Between a servo motor and its gearbox sits a shield that fixes the rotor lengthwise and keeps gear grease out of the windings. The datum is the motor tube's front end, forward positive; angles run from +x toward +y.

- Tube: 47 mm bore, 10.5 mm deep; pin notch at 90°, −2.5.
- Gearbox adapter: rear face at +1.5, 36 mm bore reaching +33; keyway at 180°, +5.5.
- Ball bearing 15 × 32 × 9 from −5.5 to +3.5, fitted from the rear, pushed forward with 25 N, and not free to move back. A shaft ring 21.5 mm across turns just ahead of it.
- Lip seal 15 × 26 × 7, fitted from the front; the shaft ends at +19.
- Six M3 bolts arrive from the rear on 21 mm radius. Those at 45°, 165° and 285° end at −4 and close the motor; those at 105°, 225° and 345° go on into the adapter.
- Speed 12,000 rpm.
- Supply 570 V; bare metal carries the protective earth from piece to piece.
- Quantity: 1,000 a year.

The rotor's running depends on tube pilot, bearing seat and adapter pilot being concentric, so this is a turned part, in 6061 bar.

The bearing goes in from the rear against a step and is held by a circlip in a 33.7 mm groove. Ahead of it the bore is 24 mm, which clears the shaft ring. The seal sits in a 26 mm seat at the front, inside a 31 mm nose that stands free in the adapter's bore.

A collar only 1.5 mm thick separates tube and adapter. The three closing bolts get 6 mm of thread. Their drilled holes are blind and stop about 2 mm short of the front face, so grease can't follow them. The other three pass through 3.4 mm holes, which a film of sealant on the adapter pilot keeps clear of grease. Thus the motor stays closed when it is taken off the gearbox. Two 2 mm pins in reamed seats clock tube and adapter. The threads, seats and pilots are masked when the rest is anodised, so that the shield is earthed through bare metal.

The model, in CadQuery:

```python
"""Front shield, built forward along z with its rear face on z = 0.

The brief's datum, the tube's front end, is z = 10 here, and station 282.5 in the sizes below.
"""

import math
import cadquery as cq

SLIP = 0.03  # adapter pilot, H7/g6
RUN = 0.05  # tube pilot, set in sealant
LEAD = 0.5  # lead-in of bores and spigots
EDGE = 0.3  # broken outer edges
CLEARANCE = {2: 2.2, 2.5: 2.9, 3: 3.4, 4: 4.5, 6: 6.4, 8: 8.4}
TAP_DRILL = {2: 1.6, 2.5: 2.05, 3: 2.5, 4: 3.3, 5: 4.2, 6: 5, 8: 6.8}
KEY_SEAT_D = 1.985
KEY_DEPTH = 3.5
TUBE_END = 282.5
ADAPTER_AT = 284
BODY_D = 50
REAM_SPARE = 0.7
DRILL_SPARE = 1.5
TUBE_PILOT_D = 47
FRONT_SPIGOT_L = 10
TUBE_KEY_IN = 2.5
THROUGH_R = 21
MOTOR_BOLT_ANGLES = (45, 165, 285)
MOTOR_THREAD_L = 7.5
MOUNT_BOLT_ANGLES = (105, 225, 345)
FRONT_BEARING_AT = 277
SEAL_AT = 293.5
MOTOR_NOSE_END = 301
MOTOR_PILOT_D, MOTOR_PILOT_END, MOTOR_KEY_AT = 36, 292, 288


def polar(radius, degrees):
    return radius * math.cos(math.radians(degrees)), radius * math.sin(math.radians(degrees))


def point_of(d, angle=140):
    """The length of a drill's point."""
    return d / 2 / math.tan(math.radians(angle / 2))


FRONT_SHIELD_AT = TUBE_END - FRONT_SPIGOT_L
TUBE_PILOT_R = (TUBE_PILOT_D - RUN) / 2
MOTOR_PILOT_R = (MOTOR_PILOT_D - SLIP) / 2
BODY_R = BODY_D / 2

# Half sections, rear to front, as (radius, station)
OUTSIDE = [
    (TUBE_PILOT_R - LEAD, FRONT_SHIELD_AT),
    (TUBE_PILOT_R, FRONT_SHIELD_AT + LEAD),
    (TUBE_PILOT_R, TUBE_END),
    (BODY_R - EDGE, TUBE_END),
    (BODY_R, TUBE_END + EDGE),
    (BODY_R, ADAPTER_AT - EDGE),
    (BODY_R - EDGE, ADAPTER_AT),
    (MOTOR_PILOT_R, ADAPTER_AT),
    (MOTOR_PILOT_R, MOTOR_PILOT_END - 1),
    (MOTOR_PILOT_R - 1, MOTOR_PILOT_END),
    (31 / 2, MOTOR_PILOT_END),
    (31 / 2, MOTOR_NOSE_END - 0.8),
    (31 / 2 - 0.8, MOTOR_NOSE_END),
]
INSIDE = [
    (32 / 2 + LEAD, FRONT_SHIELD_AT),
    (32 / 2, FRONT_SHIELD_AT + LEAD),
    (32 / 2, FRONT_BEARING_AT - 1.3),
    (33.7 / 2, FRONT_BEARING_AT - 1.3),  # DIN 472 32 x 1.2
    (33.7 / 2, FRONT_BEARING_AT),
    (32 / 2, FRONT_BEARING_AT),
    (32 / 2, FRONT_BEARING_AT + 9),
    (24 / 2, FRONT_BEARING_AT + 9),
    (24 / 2, SEAL_AT),
    (26 / 2, SEAL_AT),
    (26 / 2, MOTOR_NOSE_END - LEAD),
    (26 / 2 + LEAD, MOTOR_NOSE_END),
]  # 6002 bearing and seal

MOTOR_BOLTS, MOUNT_BOLTS = [[polar(THROUGH_R, a) for a in angles] for angles in (MOTOR_BOLT_ANGLES, MOUNT_BOLT_ANGLES)]
FRONT_KEYS = [(90, TUBE_PILOT_D, TUBE_END - TUBE_KEY_IN), (180, MOTOR_PILOT_D, MOTOR_KEY_AT)]


def blind_hole(d, depth, drill=None, spare=DRILL_SPARE):
    """A tapped or reamed hole down from z = 0, with the drill's run-out under it."""
    drill = drill or TAP_DRILL[d]
    return (
        cq.Workplane("XZ")
        .polyline([
            (0, 0),
            (0, -depth - spare - point_of(drill)),
            (drill / 2, -depth - spare),
            (drill / 2, -depth),
            (d / 2, -depth),
            (d / 2, 0),
        ])
        .close()
        .revolve(360, (0, 0, 0), (0, 1, 0))
        .val()
    )


def reaming_drill(d):
    return round(d - 0.2, 1)


def reamed_hole(d, depth):
    return blind_hole(d, depth, reaming_drill(d), REAM_SPARE)


def key_plane(direction, pilot, station, start=0.0):
    return cq.Plane(
        origin=(*polar(pilot / 2, direction), station - start),
        xDir=(0, 0, 1),
        normal=(*polar(1, direction), 0),
    )


def from_below(x, y):
    return cq.Plane(origin=(x, y, 0), xDir=(1, 0, 0), normal=(0, 0, -1))


shield = (
    cq.Workplane("XZ", origin=(0, 0, -FRONT_SHIELD_AT))
    .polyline(OUTSIDE + INSIDE[::-1])
    .close()
    .revolve(360, (0, 0, 0), (0, 1, 0))
)

for x, y in MOTOR_BOLTS:
    shield = shield.cut(blind_hole(3, MOTOR_THREAD_L).moved(from_below(x, y).location))

shield = shield.cut(
    cq.Workplane("XY")
    .pushPoints(MOUNT_BOLTS)
    .circle(CLEARANCE[3] / 2)
    .extrude(MOTOR_PILOT_END - FRONT_SHIELD_AT)
)

for key in FRONT_KEYS:
    shield = shield.cut(reamed_hole(KEY_SEAT_D, KEY_DEPTH).moved(key_plane(*key, FRONT_SHIELD_AT).location))

result = shield
```
